Two of these strips tie the front cup of a caulking gun to its body, one above and one below the cartridge. Lengths are from the body's front face; heights are from the gun's axis.

- Body: flat seat at 25.5 mm height. Two 5 mm studs, 6.5 and 17.5 mm behind the face, are squeezed to fill their holes. A step stands 23 mm behind the face.
- Cup: floor 232 mm ahead, with a 3 mm inside corner radius. The strip lies in a channel 13 mm across its corners, whose inner wall is at 27.1 mm height. It is joined there 224.5 mm ahead.
- Load: 750 N pull, and 10 N sideways at the cup.
- Used outdoors, in the damp.
- 400,000 a year, two a gun.

The seat and the cup's wall leave 1.6 mm, so I take S355 strip of that thickness, 10 mm wide, and pierce and crop it to length. Strip of the finished width needs no trimming along its edges. Bare S355 rusts in the damp, so the strip is powder-coated once it is joined to both cup and body. Put on earlier, a coat of 0.08 mm would narrow the 5.2 mm holes to 5.04 mm and leave the studs hardly any play.

The holes are 5.2 mm, which lets the 5 mm studs in before they are squeezed. They leave 2.4 mm of metal at the sides and the end, 1.5 thicknesses. The net section is 4.8 x 1.6 mm, so 750 N gives 98 MPa.

The sideways push bends the strip most at the front hole: 10 N × 231 mm over a section modulus of 22.9 mm³ is about 100 MPa. Yield is 355 MPa.

At 251.5 mm long, it ends 0.5 mm short of the body's step and 3 mm short of the cup's floor, clear of the corner radius. The holes lie on the centreline, so one piece serves above and below.

The model, in OpenSCAD:

```openscad
// Rail. x runs rearward from the body's front face; z = 0 is the face on the body's seat, 25.5 mm from the gun's axis.

$fn = 96;

rail_w = 10;
rail_t = 1.6;
rail_front = -229;
rail_rear = 22.5;
studs = [6.5, 17.5];
stud_hole = 5.2; // peening swells the studs until they fill the rails' holes

eps = 0.01;

difference() {
    translate([rail_front, -rail_w / 2, 0])
        cube([rail_rear - rail_front, rail_w, rail_t]);

    for (x = studs)
        translate([x, 0, -eps])
            cylinder(d = stud_hole, h = rail_t + 2 * eps);
}
```
